- Job: the base of a small quadcopter frame, which everything else is screwed to. 1,000 a year.
- Datum: centre of the flight boards, x to the tail, y to the right, in mm.
- Four arms lie on top at 49° to the x axis, 13.8 wide at their M3 screws, which are 39.5 from the centre.
- More M3 screws from below: one at the centre, four on a 30.5 square.
- Eight M3 columns at x -67 and -37 (y ±12), x 26 (y ±14.5) and x 67 (y ±8).
- Small boards: M2 on a 20 square. Video unit centred at x 46.5: M2 on squares of 25.5 and 20.
- Two upright camera plates with 5 x 2 tabs, centred at x -61.5 and -46.5, y ±10.5. Sheet thickness varies by 0.1.
- Aerial leads are tied down at the tail.
- Each arm's root presses down with 22 N at full thrust.
- Outdoors, with frequent crashes.

Everything mounts on one plane, so one flat plate from nose to tail does the job, about 143 mm long. It is routed from 2.5 mm T700 carbon-epoxy sheet, with the face fibres along x, to stand up to frequent crashes. Across the rearward pair of tab slots only about 15 mm of width is left; in phenolic laminate, at about 100 MPa, the plate alone would snap there at 1.6 N m, or some 75 N at the foremost columns, and a crash can bring hundreds. The carbon sheet is about five times as strong in bending, so it bears about 8 N m there, or some 375 N; a harder hit can still break it. Carbon conducts and blocks radio, so boards and bare wires must stand clear of the plate and the aerials must reach past it.

Four lobes follow the arms to 46.5 mm from the centre, 7 mm past the arm screws, and are as wide as the arms there. They support each arm on both sides of its screw.

All seventeen M3 holes are 3.2 mm, with 0.3 mm lead-ins underneath where the screws enter. The tab slots are 5.2 x 2.2 mm: the 0.2 mm of play takes up the variation in sheet thickness. Their 0.5 mm corners call for a 1 mm cutter.

The 25.5 mm video pattern has round holes and the 20 mm pattern has slots 4.5 mm long. Two narrow slots at the tail take cable ties.

Windows between the mounting points save mass. Both faces have a 0.5 mm chamfer round the outline.

The part in FreeCAD (millimetres):

```python
"""Floor plate."""

import math
import FreeCAD as App
import Part
from FreeCAD import Vector

ARM_ANGLE = 49  # off the centre line: a wide X
STACK, SMALL_STACK = 30.5, 20  # flight stacks: 30.5 mm square M3, 20 mm square M2
VIDEO_X, VIDEO_HOLES, VIDEO_SLOTS = 46.5, 25.5, 20  # video units: 25.5 and 20 mm squares, M2
CAMERA_WIDTH = 19  # micro camera
M3_CLEAR = 3.2
M2_CLEAR = 2.1
FLOOR_T = 2.5  # T700 carbon-epoxy sheet, face fibres along x
CAMERA_T = 2
EDGE = 0.5  # chamfer round the plates
LEAD_IN = 0.3  # chamfer where a screw, nut or tab enters


def polar(length, angle, origin=(0, 0)):
    return origin[0] + length * math.cos(math.radians(angle)), origin[1] + length * math.sin(math.radians(angle))


def on_arm(along, across, *radius):
    """A place on the rear right arm, in the frame's x and y."""
    return (*polar(across, ARM_ANGLE + 90, polar(along, ARM_ANGLE)), *radius)


def mirror_x(corners):
    return [(-x, y, *rest) for x, y, *rest in reversed(corners)]


def mirror_y(corners):
    return [(x, -y, *rest) for x, y, *rest in reversed(corners)]


def both_sides(half):
    """The right half of an outline, and its mirror image on the left."""
    return half + mirror_y([corner for corner in half if corner[1]])


def four_corners(x, y):
    return [(-x, -y), (-x, y), (x, y), (x, -y)]


ARM_SCREW_R = 39.5
ARM_ANGLES = {"front left": 180 + ARM_ANGLE, "front right": 180 - ARM_ANGLE, "rear right": ARM_ANGLE, "rear left": -ARM_ANGLE}
ARM_SCREWS = [polar(ARM_SCREW_R, angle) for angle in ARM_ANGLES.values()]
STACK_SCREWS = four_corners(STACK / 2, STACK / 2)
NUTS = [*ARM_SCREWS, *STACK_SCREWS, (0, 0)]
STANDOFF_PAIRS = [(-67, 12), (-37, 12), (26, 14.5), (67, 8)]
STANDOFFS = [(x, side * y) for x, y in STANDOFF_PAIRS for side in (-1, 1)]
BULGE_HALF = 6.9
LOBE_END, LOBE_CORNER, LOBE_TIP_HALF, LOBE_HALF = 46.5, 43, 4, 6.3
CLAMP_SIDE_WINDOW = [(0, 6, 1.2), (4.7, 9.2, 1.2), (3.5, 14.6, 1.2), (-3.5, 14.6, 1.2), (-4.7, 9.2, 1.2)]
CAMERA_X, CAMERA_Y = -54, (CAMERA_WIDTH + CAMERA_T) / 2
FINE_R = 0.5
TAB_PITCH, TAB_SLOT_L = 15, 5.2
TAB_PLAY = 0.2
TAB_SLOTS = [(CAMERA_X + x, y) for x, y in four_corners(TAB_PITCH / 2, CAMERA_Y)]
FLOOR_LOBE = [on_arm(LOBE_CORNER, -BULGE_HALF, 3), on_arm(LOBE_END, -LOBE_TIP_HALF, 2.5), on_arm(LOBE_END, LOBE_TIP_HALF, 2.5),
              on_arm(LOBE_CORNER, BULGE_HALF, 3), on_arm(35.5, BULGE_HALF, 5), on_arm(32.5, LOBE_HALF, 5), on_arm(20.5, LOBE_HALF, 14)]
FLOOR_TAIL = [(66, 0, 4), (70.5, 6, 2.5), (70.8, 11.5, 3), (67.5, 15.5, 3), (58, 15.5, 10), (50, 13.4, 15), (36, 17, 14)]
FLOOR_NOSE = [(-36.5, 17.3, 15), (-52, 14.3, 30), (-62, 14.8, 10), (-66, 15.6, 4), (-70.4, 15, 3), (-70.4, 7.5, 4), (-72, 3.5, 4)]
FLOOR_OUTLINE = both_sides(FLOOR_TAIL + FLOOR_LOBE + mirror_x(FLOOR_LOBE) + FLOOR_NOSE)
TAIL_SIDE_WINDOW = [(39, 6.4, 1.2), (46.5, 2.3, 1.5), (54, 6.4, 1.2), (50.5, 9.4, 1.5), (42.5, 9.4, 1.5)]
TAIL_WINDOWS = [TAIL_SIDE_WINDOW, mirror_y(TAIL_SIDE_WINDOW),
                both_sides([(50.5, 0, 1.1), (56, 3.7, 3), (64, 5.2, 1.1), (61.3, 0, 2)]), both_sides([(42.5, 0, 1.1), (33, 5, 1.1), (30.2, 0, 3)])]
FLOOR_END_WINDOW = both_sides([(17, 5, 1.5), (24.5, 9.5, 1.5), (26.3, 0, 15)])
FLOOR_HIDDEN_WINDOWS = [CLAMP_SIDE_WINDOW, mirror_y(CLAMP_SIDE_WINDOW)]
VIDEO_SLOT_L = 4.5
FLOOR_TIE_SLOT = (65.3, 13, 4.4, 1.2)  # x, y, length, width
NOSE_HOLE = (-32, 4.5, 4)  # x, y, diameter
CHEVRONS = [both_sides([(-60.4, 0, 1.1), (-57, 7, 1.1), (-52, 7, 1.1), (-55.3, 0, 1)]),
            both_sides([(-49.5, 0, 1.1), (-46.5, 5.8, 1.1), (-41.5, 5.8, 1.1), (-44.3, 0, 1)])]


def prism(edges):
    return Part.Face(Part.Wire(edges)).extrude(Vector(0, 0, FLOOR_T))


def rounded(corners):
    """A plate with this outline; each corner is x, y, radius."""
    arcs = []
    for i, (x, y, radius) in enumerate(corners):
        corner = Vector(x, y, 0)
        before = (Vector(*corners[i - 1][:2], 0) - corner).normalize()
        after = (Vector(*corners[(i + 1) % len(corners)][:2], 0) - corner).normalize()
        half_angle = before.getAngle(after) / 2
        setback = radius / math.tan(half_angle)
        middle = (before + after).normalize() * (radius / math.sin(half_angle) - radius)
        arcs.append((corner + before * setback, corner + middle, corner + after * setback))
    edges = []
    for i, arc in enumerate(arcs):
        edges.append(Part.Arc(*arc).toShape())
        edges.append(Part.LineSegment(arc[2], arcs[(i + 1) % len(arcs)][0]).toShape())
    return prism(edges)


def slot(x, y, length, width):
    """A slot along x with round ends, by its overall length."""
    r, h = width / 2, length / 2
    a, b = Vector(x - h + r, y - r, 0), Vector(x + h - r, y - r, 0)
    c, d = Vector(x + h - r, y + r, 0), Vector(x - h + r, y + r, 0)
    return prism([Part.LineSegment(a, b).toShape(), Part.Arc(b, Vector(x + h, y, 0), c).toShape(),
                  Part.LineSegment(c, d).toShape(), Part.Arc(d, Vector(x - h, y, 0), a).toShape()])


def hole(x, y, diameter):
    return Part.makeCylinder(diameter / 2, FLOOR_T, Vector(x, y, 0))


def pair(x, y):
    return [(x, -y), (x, y)]


def tab_slots():
    corners = four_corners(TAB_SLOT_L / 2, (CAMERA_T + TAB_PLAY) / 2)
    return [rounded([(x + dx, y + dy, FINE_R) for dx, dy in corners]) for x, y in TAB_SLOTS]


def mouths(part, places, z, half_length, half_width):
    """The edges of the holes or slots at these places, in the plate's face at height z."""
    edges = []
    for edge in part.Edges:
        centre = edge.CenterOfMass
        if abs(centre.z - z) < 0.01 and any(abs(centre.x - x) < half_length + 0.1 and abs(centre.y - y) < half_width + 0.1 for x, y in places):
            edges.append(edge)
    return edges


windows = [*TAIL_WINDOWS, FLOOR_END_WINDOW, mirror_x(FLOOR_END_WINDOW), *FLOOR_HIDDEN_WINDOWS, *CHEVRONS]

floor = rounded(FLOOR_OUTLINE)
# The outer edges of the lower and upper faces
rim = [edge for edge in floor.Edges if edge.BoundBox.ZLength < FLOOR_T / 2]
floor = floor.makeChamfer(EDGE, rim)

cuts = [rounded(window) for window in windows]
cuts += [slot(VIDEO_X + x, y, VIDEO_SLOT_L, M2_CLEAR) for x, y in four_corners(VIDEO_SLOTS / 2, VIDEO_SLOTS / 2)]
cuts += [slot(x, y, *FLOOR_TIE_SLOT[2:]) for x, y in pair(*FLOOR_TIE_SLOT[:2])]
cuts += tab_slots()
cuts += [hole(x, y, M3_CLEAR) for x, y in [*NUTS, *STANDOFFS]]
cuts += [hole(x, y, M2_CLEAR) for x, y in four_corners(SMALL_STACK / 2, SMALL_STACK / 2)]
cuts += [hole(VIDEO_X + x, y, M2_CLEAR) for x, y in four_corners(VIDEO_HOLES / 2, VIDEO_HOLES / 2)]
cuts += [hole(x, y, NOSE_HOLE[2]) for x, y in pair(*NOSE_HOLE[:2])]
floor = floor.cut(cuts)

floor = floor.makeChamfer(LEAD_IN, mouths(floor, [*NUTS, *STANDOFFS], 0, 0, 0)
                          + mouths(floor, TAB_SLOTS, FLOOR_T, TAB_SLOT_L / 2, (CAMERA_T + TAB_PLAY) / 2))

result = floor
Part.show(result)
```
